Twelve lithium pouch cells lie in a stack inside a drone's battery case. Each is 59 × 130 mm and 6.1 mm thick, with edges rounded by 1.5 mm, and weighs 99 g. The case presses the stack through rows of ribs at top and bottom, whose tips are 83 mm apart. Design the cushion that goes between the ribs and the stack, one at either end. It must keep the cells from shifting in flight and on landing. With age and charge the cells may grow thicker by 8%, and must not burst the case. Working range is -20 to 50 °C. The product uses four, so we buy 80,000 a year.

The stack is 12 × 6.1 = 73.2 mm thick, which leaves 9.8 mm, or 4.9 mm at each end. When the cells swell by 8% they take another 5.9 mm, and each cushion has to shrink to about 2 mm. Solid rubber cannot do that, so the pad is soft foam.

It starts 7 mm thick. Closing the case squeezes it by 30%, enough to keep the new stack under pressure, and most of its remaining thickness can still give. The foam must be open-celled. Swollen cells squeeze it by 72% under the ribs, and air shut in closed cells could then press with over 1 bar, more than 600 N at each end of the stack, and bulge or burst the case. The pad measures 51 × 124 mm with 3 mm corners. It stays 4 mm inside the cells' long edges and 3 mm inside the short ones, so it presses on the flat of the pouch and not on its rounded rim. An adhesive face holds it to the case during stacking. As a plain flat shape it is cut from sheet with a steel-rule die.

The model, in FreeCAD:

```python
"""Cell pad."""

import FreeCAD as App
import Part
from FreeCAD import Vector

CELL = (59, 130, 6.1)
CELL_PAD = 7  # squeezed to 4.9; the two pads leave the cells room to swell by 8%

width, height, radius = CELL[0] - 8, CELL[1] - 6, 3

pad = Part.makeBox(width, height, CELL_PAD, Vector(-width / 2, -height / 2, 0))
corners = [e for e in pad.Edges if e.BoundBox.ZLength > CELL_PAD / 2]
result = pad.makeFillet(radius, corners)
Part.show(result)
```
